Two data sockets at the back of a bench instrument need a firm, earthed mounting behind a plastic case wall.

Measure from the centre of the 25-pin socket, x along the row, on the face that touches the wall; mm.

- The wall is 3.5 thick, with M3 clearance holes at x = -41, 42 and 84, screwed from outside. It is open over 57 x 15 round the 25-pin socket, and has a 13.5 hole at x = 67.5 for the mini-DIN.
- 25-pin D-sub: flange on the front face, rear shell 41.3 x 10.7, M3 jack screws at x = ±23.52 that reach 4 in.
- Mini-DIN: 12 barrel at x = 67.5, fitted from behind; 2.5 thick ears with M3 x 6 screws 10.5 either side.
- An M4 earth screw joins behind the wall at x = -52, on bare metal.
- Plugs are pushed or pulled with 50 N.
- 1,500 a year.

Every screw here needs a thread, and loose nuts behind the wall would be slow to fit. So the plate is thick enough to be tapped: 4.76 mm of 5052 aluminium, laser-cut to 150 x 24 mm. Seven M3 threads and one M4 are then drilled and tapped in a jig. An M3 x 8 screw through the wall engages 4.5 mm, or nine turns; 1.5 mm sheet would give three.

A pulled plug draws the plate against the wall. A pushed one loads the screws. Even if one M3, with a stress area of 5 mm², took it all, that would be 50 / 5 = 10 MPa.

The D-sub opening is 42 x 11.4 mm and leaves 1 mm of metal to the jack threads, whose pitch the socket fixes. The round hole is 12.4 mm. The plate is tumbled and left uncoated, so the earth terminal meets bare metal.

The model, in build123d:

```python
"""Port plate."""

from build123d import *

DIN_X = 67.5
PORT_SCREWS = (-41, 42, 84)
JACK_PITCH = 47.04
PORT_EARTH, D_SHELL = -52, (41.3, 10.7)  # the rear shell of a D-sub of size B, IEC 60807
PORT_T = 4.76
DIN_EARS = (-10.5, 10.5)
JACKS = (-JACK_PITCH / 2, JACK_PITCH / 2)
SUB = Mode.SUBTRACT


def span(x0, x1, y0, y1, r=0, mode=Mode.ADD):
    """A rectangle between its sides, in the sketch at hand."""
    with Locations(((x0 + x1) / 2, (y0 + y1) / 2)):
        RectangleRounded(x1 - x0, y1 - y0, r, mode=mode) if r else Rectangle(x1 - x0, y1 - y0, mode=mode)


def rounds(places, d, mode=SUB):
    with Locations(*places):
        Circle(d / 2, mode=mode)


with BuildPart() as plate:
    with BuildSketch():
        span(PORT_EARTH - 7, PORT_SCREWS[-1] + 7, -12, 12, 2)
        RectangleRounded(D_SHELL[0] + 0.7, D_SHELL[1] + 0.7, 1, mode=SUB)
        rounds([(PORT_EARTH, 0)], 4)  # tapped
        rounds([(DIN_X, 0)], 12.4)  # mini-DIN
        rounds([(x, 0) for x in (*PORT_SCREWS, *JACKS, *[DIN_X + ear for ear in DIN_EARS])], 3)  # tapped
    extrude(amount=-PORT_T)

result = plate.part
```
